This lid closes a drone's battery case and comes off by hand at every change of pack. Heights are from the rim of the tray that it lands on; y points rearward.
- The tray has an upright lip inside its rim, 144.6 x 176.6 mm and 3 mm high.
- Pack and straps reach 35.3 mm. The pack is 139 mm wide, has its edges rounded to 8 mm, and is held down by its straps, not by the lid.
- Four spring latches on the tray, at y = ±77, rise in front of upright faces at x = ±82. Each is a flat hook 2 mm thick, its middle 2.4 mm outside the face, with an eye 6.6 mm wide and 11 mm high. The eye's top edge pulls down at 18 mm with 25 N. A finger lifts it 2.5 mm, then swings it outward.
- The tray's rear stop for the pack, 122 mm wide and 12 mm high, stands 88.3 mm behind the centre and is too thin to hold alone. The lid backs it.
- Propeller wash, and knocks at the corners.
- 200 a year.

The lid keeps weather and wash off the pack, takes 100 N from the latches and backs the rear stop across 122 mm. These loads are spread wide, so the wall is 1.4 mm of printed PA12. Printing also makes the hollow latch blocks and their hooked keepers without mould slides.

The wall slips over the tray's lip with 0.3 mm of play. The lid is 37.5 mm high, which leaves 0.8 mm above the straps. Its upper edges slope in by 7 mm over the last 9, and clear the straps round the pack's rounded edges by 1.4 mm.

At each latch a block stands 8 mm proud, to bring its face to x = 82, and is hollowed from inside. A keeper, 6 mm wide, fits the 6.6 mm eye. Its flat top at 18 mm takes the pull, and a lip 1.5 mm high at its outer end keeps the hook from swinging out. The 2.5 mm lift clears that lip by 1 mm.

The corners are thicker, by 1.5 mm at the sides and 0.6 mm on top, against knocks.

The part in build123d (millimetres):

```python
"""Battery lid."""

from build123d import *

CASE, CASE_CORNER, CASE_WALL, CASE_BEVEL, CASE_BLEND = (148, 180), 5, 1.4, (7, 9), 5
TRAY_H = 16
LID_H = 37.5
GUARD, GUARD_PROUD = (11, 11), 1.5
BLOCK_AT = 77
BLOCK = (8, 20)
BLOCK_H = 26
KEEPER, KEEPER_TOP, KEEPER_LIP = (5.5, 6, 7), 34, (1.8, 1.5)  # the hook's eye drops behind this lip
CUT = Mode.SUBTRACT


def corners_near(sketch, test):
    return sketch.vertices().filter_by(lambda v: test(v.X, v.Y))


def case_plan(grow, z=0):
    with BuildSketch(Plane.XY.offset(z)) as plan:
        Rectangle(CASE[0] + 2 * grow, CASE[1] + 2 * grow)
        chamfer(plan.vertices(), max(CASE_CORNER + 0.6 * grow, 1))
    return plan.sketch


def lid_form(grow, top):
    """The lid's body, so much larger all round and so high."""
    shoulder = LID_H - CASE_BEVEL[1] + grow / 3
    slope = CASE_BEVEL[0] / CASE_BEVEL[1]
    with BuildPart() as form:
        loft([case_plan(grow), case_plan(grow, shoulder), case_plan(grow - slope * (top - shoulder), top)], ruled=True)
        fillet(form.edges().filter_by_position(Axis.Z, shoulder - 0.01, shoulder + 0.01), CASE_BLEND + grow)
    return form.part


def guard_corners():
    with BuildSketch() as corners:
        with GridLocations(*CASE, 2, 2):
            Rectangle(2 * GUARD[0], 2 * GUARD[1])
    return corners.sketch


def latch_blocks():
    with BuildSketch() as blocks:
        with GridLocations(CASE[0] + BLOCK[0] - 2, 2 * BLOCK_AT, 2, 2):
            Rectangle(BLOCK[0] + 2, BLOCK[1])
        chamfer(corners_near(blocks, lambda x, y: abs(x) > CASE[0] / 2), 3)
    return blocks.sketch


BLOCKS = [Rot(0, 0, a) * Pos(CASE[0] / 2 + BLOCK[0], side * BLOCK_AT) for a in (0, 180) for side in (-1, 1)]  # x outward from each one's face

with BuildPart() as lid:
    add(lid_form(GUARD_PROUD, LID_H + 0.6))
    extrude(guard_corners(), 2 * LID_H, mode=Mode.INTERSECT)
    add(lid_form(0, LID_H))
    extrude(latch_blocks(), BLOCK_H)
    add(lid_form(-CASE_WALL, LID_H - CASE_WALL), mode=CUT)
    with Locations(*BLOCKS):
        with Locations((0, 0, KEEPER_TOP - TRAY_H)):
            Box(*KEEPER, align=(Align.MIN, Align.CENTER, Align.MAX))
        with Locations((KEEPER[0], 0, KEEPER_TOP - TRAY_H)):
            Box(KEEPER_LIP[0], KEEPER[1], KEEPER_LIP[1], align=(Align.MAX, Align.CENTER, Align.MIN))
        with Locations((-2.5, 0, 2)):  # hollow from inside
            Box(BLOCK[0], BLOCK[1] - 6, BLOCK_H - 4, align=(Align.MAX, Align.CENTER, Align.MIN), mode=CUT)

result = lid.part
```
